Design the stud by which a robot's quick-change coupling draws a gripper against its seating face. From that face the robot's socket needs a collar of 36.5 mm tapering to 34.8 at 9.4 mm, a waist of 25.6 from 13.6 to 18.5 mm, and a head of 34 from 22.7 mm to the end at 32.6 mm. The steel plate behind the face offers an 18 mm bore, 6.5 mm deep, with an M8 thread on the same axis. The pull is 4 kN at each docking and 15 kN when boosted, in coolant mist and with chips about; 300 are needed yearly.

Every surface here is round about one axis, so the stud is turned from stainless 420 bar, hardened, then ground where it centres, seats and is pulled. The socket settles the outside. What remains is how to hold the stud and how much metal to leave.

One M8 screw goes down the middle. A 15.5 mm bore takes its 13 mm head and ends 12 mm above the seating face, leaving a thick floor under the head. The bore passes the waist, the weakest section: π/4 x (25.6² - 15.5²) = 326 mm², so 15 kN gives 46 MPa. Tightened to 25 kN, the screw keeps the joint shut under the boosted pull.

A pilot of 17.98 mm, 6 mm long, centres the stud in the plate, so the screw does not have to. The waist's corners have 1.5 mm radii and the bore's floor 0.8 mm, against cracks. A 6.5 mm nose radius leads into the socket. Three fine grooves run round the head.

CAD program (CadQuery, mm):

```python
"""Pull stud."""

import cadquery as cq
import math

CLEARANCE = {2: 2.2, 2.5: 2.9, 4: 4.5, 5: 5.5, 6: 6.6, 8: 9}
LEAD = 0.5
PILOT_D, PILOT_L, PILOT_PLAY = 18, 6, 0.02
STUD_L, STUD_BORE, STUD_NOSE_R = 32.6, 15.5, 6.5
COLLAR_D, COLLAR_END_D, COLLAR_L = 36.5, 34.8, 9.4
WAIST_D, WAIST_FROM, WAIST_TO, WAIST_R = 25.6, 13.6, 18.5, 1.5
HEAD_D, HEAD_FROM = 34, 22.7
RINGS, RING_FIRST, RING_PITCH, RING_DEPTH = 3, 23.6, 1, 0.35  # 60 degree vees
STUD_SEAT, STUD_SEAT_R = 12, 0.8  # of its screw
STUD_PROFILE = [(PILOT_D / 2 - PILOT_PLAY / 2, 0, LEAD), (COLLAR_D / 2, 0), (COLLAR_END_D / 2, COLLAR_L), (WAIST_D / 2, WAIST_FROM, WAIST_R), (WAIST_D / 2, WAIST_TO, WAIST_R),
                (HEAD_D / 2, HEAD_FROM), (HEAD_D / 2, STUD_L, STUD_NOSE_R), (STUD_BORE / 2, STUD_L),
                (STUD_BORE / 2, STUD_SEAT, STUD_SEAT_R), (CLEARANCE[8] / 2, STUD_SEAT), (CLEARANCE[8] / 2, -PILOT_L),
                (PILOT_D / 2 - PILOT_PLAY / 2 - LEAD, -PILOT_L), (PILOT_D / 2 - PILOT_PLAY / 2, LEAD - PILOT_L)]


def outline(corners):
    """A sketch through corners (u, v) or (u, v, radius), counter-clockwise."""
    points = [c[:2] for c in corners]
    sketch = cq.Sketch().polygon(points + points[:1])
    for u, v, r in (c for c in corners if len(c) > 2 and c[2]):
        sketch = sketch.reset().vertices(cq.selectors.NearestToPointSelector((u, v, 0))).fillet(r)
    return sketch.reset()


stud = cq.Workplane("XZ").placeSketch(outline(STUD_PROFILE)).revolve(360, (0, 0, 0), (0, 1, 0))

for k in range(RINGS):
    z = RING_FIRST + k * RING_PITCH
    base, half = HEAD_D / 2 + RING_DEPTH / 2, RING_DEPTH * math.sqrt(3) / 2
    ring = (
        cq.Workplane("XZ")
        .polyline([(HEAD_D / 2 - RING_DEPTH, z), (base, z - half), (base, z + half)])
        .close()
        .revolve(360, (0, 0, 0), (0, 1, 0))
    )
    stud = stud.cut(ring)

result = stud
```
